Two bearers under a sheet-metal worktop support a 24 kg generator. Positions in mm are from the cabinet's mid-depth and the worktop's underside.
- Each bearer spans between front and rear rails, 32 high, whose inner faces are 264 fore and aft. Its top supports the worktop.
- The generator is held from below by one M6 x 16 screw per bearer, 205 forward, with a 12 mm washer. The thread is in the generator's floor, which starts 6 above the worktop's underside.
- A rubber foot stands on the worktop above each bearer, 225 behind.
- Load per bearer: 60 N at the screw and 60 N at the foot.
- A switchgear plate below is steadied by one M4 screw from below, 185 behind, with about 2 of shims under the bearer.
- Indoors; 80 a year.

The screw for the generator is only 16 mm long, and this shapes the bearer. If it clamped the whole 32 mm tube it wouldn't reach the thread. So the lower wall has a 14 mm hole that passes the screw's head and its 12 mm washer, and the upper wall has a 6.6 mm hole. The head bears inside, under the top wall, and tightening it can't crush the tube.

The bearer is sawn from 32 x 32 x 2 mm box tube in S235, 528 mm long with square ends, and welded between the rails. That height matches the rails and brings its top up to the worktop. Stress is no concern: 60 N acts 59 mm from one end and 60 N 39 mm from the other, so the moment stays under 4 N·m.

The switchgear plate's screw goes into a rivet nut, because 2 mm of wall gives M4 fewer than three turns. Its 6 mm hole in the lower wall is countersunk, so the nut lies flush.

The model, in FreeCAD:

```python
"""Generator bearer. x runs to the back from mid-depth; z = 0 is the tube's middle, 16 below the worktop's underside."""

import FreeCAD as App
import Part
from FreeCAD import Vector

RIGHT = Vector(1, 0, 0)
CLEAR = {3: 3.4, 4: 4.5, 5: 5.5, 6: 6.6, 8: 9}
RIVET_NUT_D = 6
RIVET_NUT_HEAD = 7
DEPTH = 600
POST = 40
TUBE_WALL = 2
TUBE_R = 3
RAIL = 32
POST_Y = (DEPTH - POST) / 2
PLATE_Y = 170
PLATE_SCREW_IN = 15
GEN_Y = 10
GEN_BOLTS = [(x, -215) for x in (-66, 66)]


def nut_seat(length, point, inward):
    """Countersunk hole for a rivet nut, from a point on the outer face."""
    r, head = RIVET_NUT_D / 2, RIVET_NUT_HEAD / 2
    sink = head - r
    cone = Part.makeCone(head, r, sink, point, inward)
    shank = Part.makeCylinder(r, length - sink, point + inward * sink, inward)
    return cone.fuse(shank)


def rounded_bar(w, h, length, r):
    """Bar along x with its long edges rounded."""
    bar = Part.makeBox(length, w, h, Vector(-length / 2, -w / 2, -h / 2))
    long_edges = [e for e in bar.Edges if abs(e.tangentAt(e.FirstParameter).dot(RIGHT)) > 0.999]
    return bar.makeFillet(r, long_edges)


def box_tube(w, h, length):
    """Box tube along x, w across and h high."""
    outer = rounded_bar(w, h, length, TUBE_R)
    inner = rounded_bar(w - 2 * TUBE_WALL, h - 2 * TUBE_WALL, length, TUBE_R - TUBE_WALL)
    return outer.cut(inner)


def bearer(*screws):
    rail = box_tube(RAIL, RAIL, 2 * POST_Y - RAIL)
    for d, side in ((CLEAR[6], 1), (14, -1)):  # the screw's head passes the lower wall
        for y in screws:
            rail = rail.cut(Part.makeCylinder(d / 2, RAIL, Vector(y, 0, 0), Vector(0, 0, side)))
    return rail


result = bearer(GEN_Y + GEN_BOLTS[0][1])
result = result.cut(nut_seat(2 * TUBE_WALL, Vector(PLATE_Y + PLATE_SCREW_IN, 0, -RAIL / 2), Vector(0, 0, 1)))
result = result.removeSplitter()
Part.show(result)
```
